We need 800 right-hand side panels a year for an incubator cabinet 648 mm wide; each closes the side from z 18 to 900 mm and lets in room air near the top, which a fan of 76 mm bore and 35 mm hub draws down behind it. With x from the cabinet's middle, y back from its front and z up from the bench, the panel meets the base's upstand (outer face x 322.5, top z 38) and back wall (y 607, screws 4.2 at x 296, z 50 and 100), the front frame's lip at y 80 by 4 mm studs at x 313.5, z 200 and 760, and the roof's turned-down edge at x 264, 15 mm deep. The rear cover's 4.2 mm sheet screws bite at x 312.5, z 150, 385, 620 and 855, and a rubber sleeve of 43 mm diameter is gripped at y 403, z 742.

Air sets the process. The panel has 176 equal slots of 13 x 4 mm in two bands, which a turret punch makes with one tool. They open 176 x 48.6 = 8,550 mm², against about 3,600 mm² in the fan's ring, so the panel doesn't throttle it. The sheet is 1.5 mm DC01 steel, bent on a brake, welded to the roof and powder-coated.

Each edge is shaped for what it meets:

- **Rear, 35 mm:** wide enough for two columns of holes, 11.5 and 28 mm in from the side. The first are 3.2 mm pilots for the cover's screws, the second 4.5 mm clearance holes into the base.
- **Front, 20 mm:** holds the two studs. It stops at z 39.5, or it would hit the base's upstand.
- **Top:** runs 60 mm inward, then turns down 15 mm to lie flat against the roof's edge.
- **Bottom:** left plain, to slide down outside the upstand.

The 42 mm port hole squeezes the sleeve by 0.5 mm a side.

The part in build123d (millimetres):

```python
"""Right side. Its origin is the cabinet's x 324, y 0, z 900: the panel's outer face, the cabinet's front and its top."""

from itertools import pairwise
from build123d import *

WIDTH, DEPTH, FLOOR, TOP, MID = 648, 610, 18, 900, 515
T = 1.5
SEAM = 0.3
HALF, DECK, BACK = WIDTH / 2, FLOOR + T, DEPTH - T
FRAME_D = 80
LEDGE = 60
FLANGE = 20
HOOD_Y = FRAME_D + 1
REAR_FLANGE = 35
HOOD_STUD_X = 313.5
HOOD_STUD_ZS = (200, 760)
HOOD_SCREW_X, HOOD_SCREW_ZS = 296, (50, 100)
VENT, VENT_PITCH, VENT_Y, VENT_BANDS = (13, 4), (25, 6.5), 98, (13, 64)
PILOT, CLEAR = 3.2, 4.5  # holes for sheet screws 4.2
COVER_X, COVER_ZS = 312.5, (150, 385, 620, 855)
PORT_Y = 403
PORT_Z = 227
PORT_D = 42
X, Y, Z = Vector(1, 0, 0), Vector(0, 1, 0), Vector(0, 0, 1)
CUT = Mode.SUBTRACT
FRONT = Plane.XZ


def on(origin, normal=Z, up=None):
    """The place whose z is normal and whose y is up."""
    return Location(Plane(origin, (up or (Z if abs(normal.Z) < 1 else Y)).cross(normal), normal))


def block(xs, ys, zs, mode=Mode.ADD):
    with Locations(tuple(sum(span) / 2 for span in (xs, ys, zs))):
        Box(*(abs(b - a) for a, b in (xs, ys, zs)), mode=mode)


def rod(d, z0, z1, spots=((0, 0),), plane=Plane.XY, mode=Mode.ADD):
    with Locations(*[plane.offset((z0 + z1) / 2).location * Pos(*spot) for spot in spots]):
        Cylinder(d / 2, abs(z1 - z0), mode=mode)


def holes(d, spots, plane=Plane.XY, depth=6):
    rod(d, -depth, depth, spots, plane, CUT)


def slots(size, spots, plane, angle=0):
    with BuildSketch(plane) as outline, Locations(*spots):
        SlotOverall(*size, rotation=angle)
    extrude(outline.sketch, 4, both=True, mode=CUT)


def staggered(first, pitch, count, rows):
    return [(first[0] + (k + row % 2 / 2) * pitch[0], first[1] - row * pitch[1]) for row in range(rows) for k in range(count - row % 2)]


def fold(plane, line, t, span, r=None):
    """Sheet bent square along a line, with its thickness to the left, over a span of the plane's normal."""
    r, points = r or t, [Vector(point) for point in line]
    left = [Z.cross(b - a).normalized() for a, b in pairwise(points)]
    other = [point + t * way for point, way in zip(points, [left[0], *(a + b for a, b in pairwise(left)), left[-1]])]
    with BuildSketch(plane.offset(span[0])) as section:
        Polygon(*points, *other[::-1], align=None)
        for (a, b), *corners in zip(pairwise(left), points[1:], other[1:]):
            for corner, radius in zip(corners, (r + t, r) if a.cross(b).Z > 0 else (r, r + t)):
                fillet(section.vertices().sort_by_distance(corner)[0], radius)
    extrude(section.sketch, span[1] - span[0], dir=plane.z_dir)


def tray(place, size, t, walls, lips=(0, 0, 0, 0), closed=True):
    """A folded tray by its outside sizes. Walls and their lips stand at -x, +x, -y, +y; a negative lip turns outward."""
    def side(x, wall, lip):
        top = wall - t * (lip < 0)
        return [(x, 0), (x, top), (x - lip * x / abs(x), top)][:1 + bool(wall) + bool(lip)]

    a, b = size[0] / 2, size[1] / 2
    inset = [2 * t * bool(wall) for wall in walls]
    tops = [wall - 2 * t * bool(lip) for wall, lip in zip(walls, lips)]
    with BuildPart() as p:
        fold(Plane.XZ, side(-a, walls[0], lips[0])[::-1] + side(a, walls[1], lips[1]), t, (inset[3] - b, b - inset[2]))
        fold(Plane.YZ, side(-b, walls[2], lips[2])[::-1] + side(b, walls[3], lips[3]), t, (inset[0] - a, a - inset[1]))
        for i, j, sx, sy in ((0, 2, -1, -1), (1, 2, 1, -1), (0, 3, -1, 1), (1, 3, 1, 1)):
            if closed and walls[i] and walls[j]:
                block((sx * (a - t), sx * a), (sy * (b - 2 * t), sy * b), (2 * t, tops[i]))
                block((sx * (a - 2 * t), sx * (a - t - SEAM)), (sy * (b - t), sy * b), (2 * t, tops[j]))
    add(p.part.moved(place))


port = True

depth, height = BACK - HOOD_Y, TOP - FLOOR
with BuildPart() as p:
    tray(on((0, BACK - depth / 2, -height / 2), -X, -Z), (depth, height), T, (FLANGE, REAR_FLANGE, LEDGE, 0), (0, 0, 15, 0))
    block((-FLANGE, 0), (HOOD_Y, HOOD_Y + 2 * T), (-height, DECK + FLANGE - TOP), CUT)
    slots(VENT, [spot for z in VENT_BANDS for spot in staggered((VENT_Y, -z), VENT_PITCH, 18, 5)], Plane.YZ)
    holes(PILOT, [(COVER_X - HALF, z - TOP) for z in COVER_ZS], FRONT.offset(-BACK))
    holes(CLEAR, [(HOOD_SCREW_X - HALF, z - TOP) for z in HOOD_SCREW_ZS], FRONT.offset(-BACK))
    holes(4, [(HOOD_STUD_X - HALF, z - TOP) for z in HOOD_STUD_ZS], FRONT.offset(-HOOD_Y))
    if port:
        holes(PORT_D, [(PORT_Y, MID + PORT_Z - TOP)], Plane.YZ)

result = p.part
```
